A flat deck closes a quadcopter's frame over its four arm roots and carries the electronics. Datum: midpoint between the rotors, y rearward, mm.
- Arm screws, M3 from below: pass at (±28.9, ±40.8), end here at (±13.5, ±29.7). Full thrust loads them with 390 N and 350 N.
- Board stack: M3 from below, tightened here and running on up through the boards, at (±15.25, ±15.25).
- Standoffs on top, M3: (±28, -18), (±27, 61), (±19, 104).
- Video transmitter on top: M2 at (±12.75, 71.75 and 97.25). Image board beneath: M2 at (±19, 80 and 110).
- A 25 x 10 fan stands through the deck at (0, 62). Leads pass down ahead of it and behind it.
- Stuck on top: a buzzer, 12 x 10, at (3, -29.5); a capacitor, 12.5 across, along the centre line from y 29 to 54; a receiver, 18 x 11, at (0, 106).
- Rear wire blocks hang past the edge from (±25.5, 48.9) outward, along arms at 36° to x.
- Room: x ±33.4 up to y 97, narrowing from there to ±22 at y 114; over the arms it runs on outward between the walls of the wire blocks, 13 mm wide in front and 14 mm behind; near the centre line, gimbal fasteners reach back to y -36.
- 1,500 a year.

The deck has to clamp the arms, hold threads and stay light. I laser-cut it from 2 mm aluminium 6061-T6 and anodise it, so it needs no tool and every hole comes in one cut.

Two millimetres would give an M3 only four threads. The eight places where screws are tightened here therefore get 4.25 mm holes, +0.08, for clinch nuts; the other M3 holes are 3.4 mm. The nuts' shanks measure up to 4.22 mm, so a 4.2 mm hole could be 0.02 mm too small for them. Over each arm a 12 mm wide ear runs 4.5 mm past the outer screw, so the arm is backed where it pushes up hardest.

The fan's window is 25.2 x 10.2 mm, which leaves 0.1 mm all round for bonding. Windows of 28 x 17 mm ahead of it and 20 x 29 mm behind it pass the leads. The capacitor is bonded along its front 8 mm and reaches over the first. A 20 x 42 mm window inside the board stack saves 4.4 g. The outline narrows to 41 mm beside the stack and is notched round the rear wire blocks.

The stack's clinch nuts set both widths: an M3 nut needs 4.8 mm from its centre to an edge, or the edge bulges as it is pressed in. A 22 mm window would leave all four only 4.25 mm, and a 40 mm outline would leave the rear two 4.75 mm. At 20 mm and 41 mm they have at least 5.25 mm on both sides.

The part in CadQuery (millimetres):

```python
"""Middle plate."""

import cadquery as cq

M2_CLEAR, M3_CLEAR = 2.4, 3.4
PRESS_NUT_HOLE = 4.25  # +0.08, for shanks of up to 4.22
MOTOR_X, MOTOR_Y = 164, 139
ARM_ANGLE = 36
ARM_SCREWS = (167, 186)  # from the motor axis
MIDDLE_T = 2
MIDDLE_EAR = (162.5, 12)
STACK = 30.5  # board stack: M3 on a 30.5 mm square


def pair(x, y):
    return [(-x, y), (x, y)]


STACK_AT = pair(STACK / 2, -STACK / 2) + pair(STACK / 2, STACK / 2)
STANDOFF_AT = pair(28, -18) + pair(27, 61)
ROTORS = {"front right": (-1, -1, 1, 87), "front left": (1, -1, -1, 93), "rear left": (1, 1, 1, 147), "rear right": (-1, 1, -1, 33)}
SOCKET_Y = 104
TAIL_AT = pair(19, SOCKET_Y)
VIDEO_Y = 84.5
VIDEO_HOLES = 25.5
VIDEO_AT = pair(VIDEO_HOLES / 2, VIDEO_Y - VIDEO_HOLES / 2) + pair(VIDEO_HOLES / 2, VIDEO_Y + VIDEO_HOLES / 2)
IMAGE_Y = 95
IMAGE_AT = pair(19, IMAGE_Y - 15) + pair(19, IMAGE_Y + 15)
FAN_Y = 62
FAN_SIDE = 25
FAN_T = 10
FAN_PLAY = 0.1


def both_sides(half):
    """A closed outline from the corners of its +x half."""
    return half + [(-x, y) for x, y in reversed(half)]


def arm_place(sx, sy, z=0):
    """The origin on a motor's axis, with x along the arm toward the body."""
    return cq.Location((sx * MOTOR_X, sy * MOTOR_Y, z), (0, 0, 90 + 90 * sx + sx * sy * ARM_ANGLE))


def on_arms(along):
    return [(arm_place(sx, sy) * cq.Location((along, 0, 0))).toTuple()[0][:2] for sx, sy, *_ in ROTORS.values()]


def plate(outline, thickness, holes, windows, ear=None):
    """A flat plate: the +x half of its outline, {diameter: places}, and windows as (x, y, width, length, corner radius)."""
    flat = cq.Workplane("XY").polyline(both_sides(outline)).close().extrude(thickness)
    if ear:
        start, width = ear
        lug = (
            cq.Workplane("XY")
            .box(ARM_SCREWS[1] - start, width, thickness, centered=(False, True, False))
            .translate((start, 0, 0))
            .val()
        )
        for sx, sy, *_ in ROTORS.values():
            flat = flat.union(cq.Workplane(obj=lug.moved(arm_place(sx, sy))))
    flat = flat.edges("|Z").fillet(1)
    for d, places in holes.items():
        flat = flat.cut(cq.Workplane("XY").pushPoints(places).circle(d / 2).extrude(thickness))
    for x, y, w, length, radius in windows:
        window = cq.Workplane("XY").center(x, y).rect(w, length).extrude(thickness).edges("|Z").fillet(radius)
        flat = flat.cut(window)
    return flat


SKIRT_NOTCH = [(26.5, 45), (23.7, 48.8), (30.5, 54)]  # round the skirt of a rear root block


def make_middle_plate():
    """Its waist and middle window stay at least 4.8 mm from the centres of the stack's clinch nuts."""
    outline = [(14, -35), (27, -37), (32, -22), (32, -14), (20.5, -7), (20.5, 22), (25, 36), *SKIRT_NOTCH, (30.5, 67), (22.5, 72), (22.5, 83), (18, 87), (18, 97),
               (22.5, 100), (22.5, 112.6), (14, 112.6), (11, 109)]
    holes = {M3_CLEAR: on_arms(ARM_SCREWS[0]) + STANDOFF_AT + TAIL_AT, PRESS_NUT_HOLE: on_arms(ARM_SCREWS[1]) + STACK_AT, M2_CLEAR: VIDEO_AT + IMAGE_AT}
    windows = [(0, 0, 20, 42, 5), (0, 45.5, 28, 17, 4), (0, FAN_Y, FAN_SIDE + 2 * FAN_PLAY, FAN_T + 2 * FAN_PLAY, 0.2), (0, VIDEO_Y + 1, 20, 29, 4)]
    return plate(outline, MIDDLE_T, holes, windows, MIDDLE_EAR)


result = make_middle_plate()
```
